A service hatch over a robot's fuses, boards and motor driver needs a cover that lies flush in a recess of 236.6 × 332.6 mm with corners of radius 20, whose stops stand 3 mm below the surface around it. A foam seal 5 mm wide lies on the recess's ledge, its outer edge 10.5 mm in from the cover's edge, and has to be pressed evenly; the strip outside it is free for fixing, and the clear opening inside the ledge is 204 × 300 mm. A tray hangs 60 mm above, so only a wiping hand presses on the cover, with 30 N; below, leads rise to within 4.5 mm of it from 55 mm ahead of its centre forward, elsewhere 16 mm is free, and 3,000 covers are needed a year.

Even pressure on the seal and a flush top decide this part. It is a plate of 236 × 332 mm, 3 mm thick, moulded in black PC-ABS V0 because live boards lie beneath.

Ten countersunk M3 screws hold it, at most 114 mm apart. They all stand outside the seal, so water that follows a screw stays outside too. The 6.9 mm countersinks are 1.75 mm deep and leave 1.25 mm of plastic below them.

Three ribs, 1.8 mm wide at the root and 7 mm deep, cross the underside. They stop 3 mm short of the ledge. If one rib and 60 mm of plate carried the hand alone, 30 N midway between the side screws, 224 mm apart, would give about 31 MPa, which PC-ABS bears. The ribs stand from 18 mm ahead of the centre to 102 mm behind it, because leads fill the space further forward.

The model, in build123d:

```python
"""Deck lid. The front faces -Y; the origin is on the plate's underside, 32 mm behind its centre."""

import math
from build123d import *

DRAFT = math.tan(math.radians(1))
FINE_DRAFT = math.tan(math.radians(0.6))
CLEAR = {3: 3.4, 3.5: 4, 4: 4.5, 5: 5.5, 6: 6.6}  # ISO 273 clearance holes
COUNTERSINK = {3: 6.9, 4: 9.2}
LID, LID_Y, LID_T, LID_LEDGE = (236, 332), -32, 3, 16  # over fuses, boards and driver
LID_SCREWS = [*((x, LID_Y + y) for x in (-112, 112) for y in (-141, -47, 47, 141)), (0, LID_Y - 160), (0, LID_Y + 160)]
ADD = Mode.ADD
CUT = Mode.SUBTRACT
XY = Plane.XY


def outline(corners):
    """A face through corners (u, v) or (u, v, radius)."""
    with BuildSketch() as sketch:
        Polygon(*[corner[:2] for corner in corners], align=None)
        for u, v, radius in (corner for corner in corners if len(corner) > 2):
            fillet(sketch.vertices().sort_by_distance((u, v, 0))[0], radius)
    return sketch.sketch


def inset(corners, by):
    """The corners of the same outline, moved inward."""
    points = [Vector(corner[:2]) for corner in corners]
    sense = math.copysign(1, sum(a.cross(b).Z for a, b in zip(points, points[1:] + points[:1])))
    moved = []
    for k, corner in enumerate(corners):
        before, after = (points[k] - points[k - 1]).normalized(), (points[(k + 1) % len(points)] - points[k]).normalized()
        point = points[k] + Vector(-before.Y - after.Y, before.X + after.X) * (sense * by / (1 + before.dot(after)))
        moved.append((point.X, point.Y, *(radius - by * math.copysign(1, sense * before.cross(after).Z) for radius in corner[2:])))
    return moved


def corners_of(u0, u1, v0, v1, radius=0):
    return [(u, v, radius) if radius else (u, v) for u, v in ((u0, v0), (u1, v0), (u1, v1), (u0, v1))]


def dots(points, d):
    with BuildSketch() as sketch:
        with Locations(*points):
            Circle(d / 2)
    return sketch.sketch


def pad(plane, section, start, end, mode=ADD):
    extrude(plane.offset(min(start, end)) * section, amount=abs(end - start), dir=plane.z_dir, mode=mode)


def blend(plane, sections, mode=ADD):
    loft([(plane.offset(level) * section).face() for level, section in sections], ruled=True, mode=mode)


def drafted(plane, corners, start, end, slope=DRAFT, mode=ADD):
    """An extrusion that narrows from start to end."""
    blend(plane, [(start, outline(corners)), (end, outline(inset(corners, slope * abs(end - start))))], mode)


def cones(plane, points, d, start, end, slope=FINE_DRAFT, mode=ADD):
    """Bosses or cored holes, d across at start and wider toward end."""
    way = plane.z_dir * math.copysign(1, end - start)
    length = abs(end - start)
    add([Solid.make_cone(d / 2, d / 2 + slope * length, length, Plane(plane.from_local_coords((*point, start)), z_dir=way)) for point in points], mode=mode)


def countersunk(plane, points, size, face, back):
    pad(plane, dots(points, CLEAR[size]), face, back, CUT)
    cones(plane, points, CLEAR[size], face + math.copysign((COUNTERSINK[size] - CLEAR[size]) / 2, back - face), face, 1, CUT)


def lid_corners(inward=0):
    return inset(corners_of(-LID[0] / 2, LID[0] / 2, LID_Y - LID[1] / 2, LID_Y + LID[1] / 2, LID_LEDGE + 4), inward)


x = LID[0] / 2 - LID_LEDGE - 3
with BuildPart() as lid:
    drafted(XY, lid_corners(), 0, LID_T)
    for y in (-50, 10, 70):  # ribs
        drafted(XY, corners_of(-x, x, y - 0.9, y + 0.9), 0, -7)
    countersunk(XY, LID_SCREWS, 3, LID_T, 0)

result = lid.part
```
